- One of two plates that hold the eight slanted rollers of a 112 mm mecanum wheel. 8,000 a year.
- Datum: the wheel's axle, z outward from its middle.
- Hub: flange face at z = 15, nose 21.4 in diameter. On a 33 circle: 3 mm dowels at 0 and 180°, four M3 screws at 45°.
- Roller pins: 3.97 in diameter, 44 from the axle at mid-length, slanted 45° to it, left-handed, every 45°. The plate supports each pin between 29 and 32 from its middle.
- Rollers: barrels 55 long, 24 in diameter at the middle and 16.4 at the ends; they must turn freely.
- Snap-on cap: 61 in diameter, skirt down to z = 23; its sleeve, 21.9 to 23.7 in diameter, rests at z = 18. It must be removable with a blade.
- Hard set-down: 670 N on one pin end.
- Nothing but the rollers may touch the court.
- Chassis wall: 29 from the wheel's middle, beside the inner plate, which must turn clear of it.

Eight slanted lugs on a disc would take long to mill, and 8,000 a year pays for a die, so the plate is cast in A380 with 2° of draft. The hand needs its own die.

A casting does not place pins well enough. The bore is cast at 21.2 and milled to 22, clear of the hub's nose; its edge carries the cap's sleeve. One dowel sits in a round hole of 3.02, the other in a slot of 3.6 x 3.04 that takes up pitch error. The 4.1 pin holes are drilled in an indexing jig, since cast ones would need eight slanted slides.

Each lug is 3 thick: 670/(3.97 × 3) = 56 MPa under the pin, well within the alloy's strength. Lugs end about 3 short of the court and are scooped out where the roller turns. The web is 3 thick, with a rim round the cap's recess and a 5 wide notch for the blade.

The part in FreeCAD (millimetres):

```python
"""Left-hand star."""

import math

import FreeCAD as App
import Part
from FreeCAD import Vector

CLEAR = {3: 3.4, 4: 4.5, 5: 5.5}  # ISO 273, medium
WHEEL_R = 56
ROLLERS, ROLLER_SLANT = 8, 45
ROLLER_R = 12
ROLLER_CIRCLE = WHEEL_R - ROLLER_R
LUG_GAP, LUG_T, LUG_TOP, LUG_ROOF, LUG_HOLE = 58, 3, 27, 2, 4.1
LUG = [(24, 5, 0), (50.5, 18.5, 5), (45.5, 27, 3), (12, 27, 0)]  # radial, tangential, corner radius; 3 clear of the court
STAR_R, STAR_T, STAR_RIM, STAR_DRAFT = 34.5, 3, 25, 2
STAR_BORE, STAR_CORED = 22, 21.2  # as milled and as cast; it stays clear of the hub's nose, and the cap's sleeve stands on its edge
CAP_D = 61
PRY_NOTCH = (5, 21)
PRY_ANGLE = 11
HUB_HALF = 15
HUB_BOLTS = 33
DOWEL = (3, 8)
DOWEL_SLIP = 0.02
DOWEL_SLOT = (3.6, 3.04)  # length and width; it points at the round hole, and takes up what the dowels' pitch strays

X, Y, Z = Vector(1, 0, 0), Vector(0, 1, 0), Vector(0, 0, 1)


def polar(radius, angle):
    return Vector(radius * math.cos(math.radians(angle)), radius * math.sin(math.radians(angle)), 0)


def slope(angle):
    return math.tan(math.radians(angle))


def outline(corners, z, inset=0):
    """A closed wire at height z from counterclockwise corners (x, y, radius), drawn in by inset."""
    points = [Vector(x, y, z) for x, y, _ in corners]
    normals = []  # inward, of the side that leaves each corner
    for a, b in zip(points, points[1:] + points[:1]):
        side = (b - a).normalize()
        normals.append(Vector(-side.y, side.x, 0))
    bends = []
    for i, (point, corner) in enumerate(zip(points, corners)):
        n1, n2 = normals[i - 1], normals[i]
        miter = (n1 + n2) * (1 / (1 + n1.dot(n2)))
        if corner[2]:
            center, radius = point + miter * corner[2], corner[2] - inset
            middle = center - miter * (radius / miter.Length)
            bends.append((center - n1 * radius, middle, center - n2 * radius))
        else:
            bends.append((point + miter * inset,))
    edges = []
    for bend, following in zip(bends, bends[1:] + bends[:1]):
        if len(bend) == 3:
            edges.append(Part.Arc(*bend).toShape())
        edges.append(Part.LineSegment(bend[-1], following[0]).toShape())
    return Part.Wire(edges)


def tapered(corners, z0, z1, draft):
    """A prism on the corners at z0 that narrows toward z1."""
    return Part.makeLoft([outline(corners, z0), outline(corners, z1, (z1 - z0) * slope(draft))], True, True)


def pin(d, z0, z1, draft=1):
    """A boss or core pin of diameter d at z0 that narrows toward z1."""
    height = abs(z1 - z0)
    return Part.makeCone(d / 2, d / 2 - height * slope(draft), height, Vector(0, 0, z0), Vector(0, 0, z1 - z0))


def circle_of(diameter, count, start=0):
    return [polar(diameter / 2, start + 360 * k / count) for k in range(count)]


DOWELS, STAR_SCREWS = circle_of(HUB_BOLTS, 2), circle_of(HUB_BOLTS, 4, 45)


def roller_plane(hand, k=0):
    """The middle of roller k, with z along its pin."""
    turn = App.Placement(Vector(), App.Rotation(Z, 360 * k / ROLLERS))
    return turn * App.Placement(Vector(ROLLER_CIRCLE, 0, 0), App.Rotation(X, hand * (ROLLER_SLANT - 90)))


def below(distance):
    """The room on the roller's side of a plane at this distance from its middle."""
    box = Part.makeBox(200, 200, 100, Vector(-100, -100, distance - 100))
    return box.transformed(roller_plane(1).toMatrix())


def make_lug():
    """One lug of a star plate, with the room under it in which the roller turns."""
    tooth = tapered(LUG, HUB_HALF, LUG_TOP, STAR_DRAFT)
    scoop = Part.makeBox(200, 200, LUG_TOP - LUG_ROOF - HUB_HALF, Vector(-100, -100, HUB_HALF))
    scoop = scoop.common(below(LUG_GAP / 2))
    scoop = scoop.cut(pin(2 * STAR_R + 1.6, LUG_TOP, HUB_HALF, STAR_DRAFT))
    return tooth.common(below(LUG_GAP / 2 + LUG_T)).cut(scoop)


def slot(length, width, height, at):
    """A slot along x, centred on at."""
    r, c = width / 2, (length - width) / 2
    wire = Part.Wire([
        Part.LineSegment(at + Vector(-c, -r, 0), at + Vector(c, -r, 0)).toShape(),
        Part.Arc(at + Vector(c, -r, 0), at + Vector(c + r, 0, 0), at + Vector(c, r, 0)).toShape(),
        Part.LineSegment(at + Vector(c, r, 0), at + Vector(-c, r, 0)).toShape(),
        Part.Arc(at + Vector(-c, r, 0), at + Vector(-c - r, 0, 0), at + Vector(-c, -r, 0)).toShape(),
    ])
    return Part.Face(wire).extrude(Vector(0, 0, height))


def make_right_hand_star(drilled=True):
    lug = make_lug()
    star = pin(2 * STAR_R, HUB_HALF, STAR_RIM, STAR_DRAFT)
    star = star.multiFuse([lug.rotated(Vector(), Z, 360 * k / ROLLERS) for k in range(ROLLERS)]).removeSplitter()
    star = star.cut(pin(CAP_D + 2, LUG_TOP, HUB_HALF + STAR_T, STAR_DRAFT))  # the cap's recess

    # a blade gets under the cap's skirt here
    x0, x1, y = CAP_D / 2 - 1, STAR_R + 1, PRY_NOTCH[0] / 2
    notch = tapered([(x0, -y, 0), (x1, -y, 0), (x1, y, 0), (x0, y, 0)], PRY_NOTCH[1], LUG_TOP, -STAR_DRAFT)
    star = star.cut(notch.rotated(Vector(), Z, PRY_ANGLE))

    bottom = Vector(0, 0, HUB_HALF)
    star = star.cut(Part.makeCylinder((STAR_BORE if drilled else STAR_CORED) / 2, LUG_TOP - HUB_HALF, bottom))
    if drilled:
        holes = [Part.makeCylinder(CLEAR[3] / 2, STAR_T, bottom + at) for at in STAR_SCREWS]
        holes.append(Part.makeCylinder((DOWEL[0] + DOWEL_SLIP) / 2, STAR_T, bottom + DOWELS[0]))
        holes.append(slot(*DOWEL_SLOT, STAR_T, bottom + DOWELS[1]))
        for k in range(ROLLERS):
            hole = Part.makeCylinder(LUG_HOLE / 2, LUG_T + 2, Vector(0, 0, LUG_GAP / 2 - 1))
            holes.append(hole.transformed(roller_plane(1, k).toMatrix()))
        for hole in holes:
            star = star.cut(hole)
    return star.removeSplitter()


drilled = True

result = make_right_hand_star(drilled).mirror(Vector(), Y)
Part.show(result)
```
